A folding garden chair needs a left armrest that swings up about a bolt at its rear end. Take as datum the bolt's axis where it meets the 2 mm spacer on the chair leg's outer face. The 8 mm bolt runs outward; its 13 mm head, 8 mm high, and a 16 mm washer must not stand proud.

A steel hinge plate, 88 × 20 mm, is screwed flat under the arm, centred 281 mm forward and 37 mm outward, with 3.5 × 25 mm screws 34 mm before and behind its centre. It passes the load to a post. Someone rising may press down with 700 N at 403 mm forward. The arm should end within 435 mm, to stay behind the seat's front edge, and within 110 mm outward. Two thousand are made a year, with their mirror images.

Ahead of the post the arm is a cantilever: 700 N acting 122 mm out gives 85 N m. A 28 mm beech board about 54 mm wide there carries it at 12 MPa, and the width also suits a forearm.

The arm is narrower at the rear, about 45 mm, and curves outward so that its underside covers the whole hinge plate. It ends 428 mm ahead of the bolt, inside the limit. The outline is routed flat from the board, with large radii on its sides.

The bolt hole is 8.3 mm. A 17 mm counterbore from the outer side sinks head and washer and leaves 21 mm of wood under them for clamping. The rear end extends 18 mm behind the axis, so there is wood behind the hole. The two plate pilots are 23 mm deep and do not break through the top. All face edges are rounded 3 mm for the hand.

The part in CadQuery (millimetres):

```python
"""Armrest left."""

import cadquery as cq

BOARD = 28  # planed thickness of legs, seat frame, arms and links
ROUND = 3
SPACER_T = 2
PIVOT_HOLE = 8.3
COUNTERBORE = 17
ARM_GRIP = 21
PLATE_PILOT = 2.5
PLATE_PILOT_DEPTH = 23
SEAT_FRONT_W = 470
SEAT_REAR_W = 364
SEAT_GAP = 2
LEG_INSIDE = SEAT_REAR_W / 2 + SEAT_GAP
LEG_OUTSIDE = LEG_INSIDE + BOARD
LINK_Y = SEAT_FRONT_W / 2 + SPACER_T + BOARD / 2
ARM_Y = LEG_OUTSIDE + SPACER_T
ARM_CORNERS = [(-18, 0, 4), (30, 0, 120), (148, 29, 200), (428, 14, 4), (428, 71, 4), (135, 81, 200), (-18, 45, 4)]
ARM_CRANK = 281  # bolt to hinge plate
PLATE_SCREW_X = 34
PLATE_Y = LINK_Y - ARM_Y

arm = (
    cq.Workplane("XY")
    .polyline([(x, y) for x, y, _ in ARM_CORNERS])
    .close()
    .extrude(BOARD / 2, both=True)
)
for x, y, radius in ARM_CORNERS:
    arm = arm.edges("|Z").edges(cq.selectors.NearestToPointSelector((x, y, 0))).fillet(radius)
arm = arm.faces("|Z").edges().fillet(ROUND)

bolt_hole = cq.Workplane("XZ").circle(PIVOT_HOLE / 2).extrude(3 * ARM_GRIP, both=True)
counterbore = (
    cq.Workplane("XZ", origin=(0, ARM_GRIP, 0))
    .circle(COUNTERBORE / 2)
    .extrude(-3 * ARM_GRIP)
)
pilots = (
    cq.Workplane("XY", origin=(ARM_CRANK, PLATE_Y, -BOARD / 2))
    .pushPoints([(-PLATE_SCREW_X, 0), (PLATE_SCREW_X, 0)])
    .circle(PLATE_PILOT / 2)
    .extrude(PLATE_PILOT_DEPTH)
)

result = arm.cut(bolt_hole).cut(counterbore).cut(pilots)
```
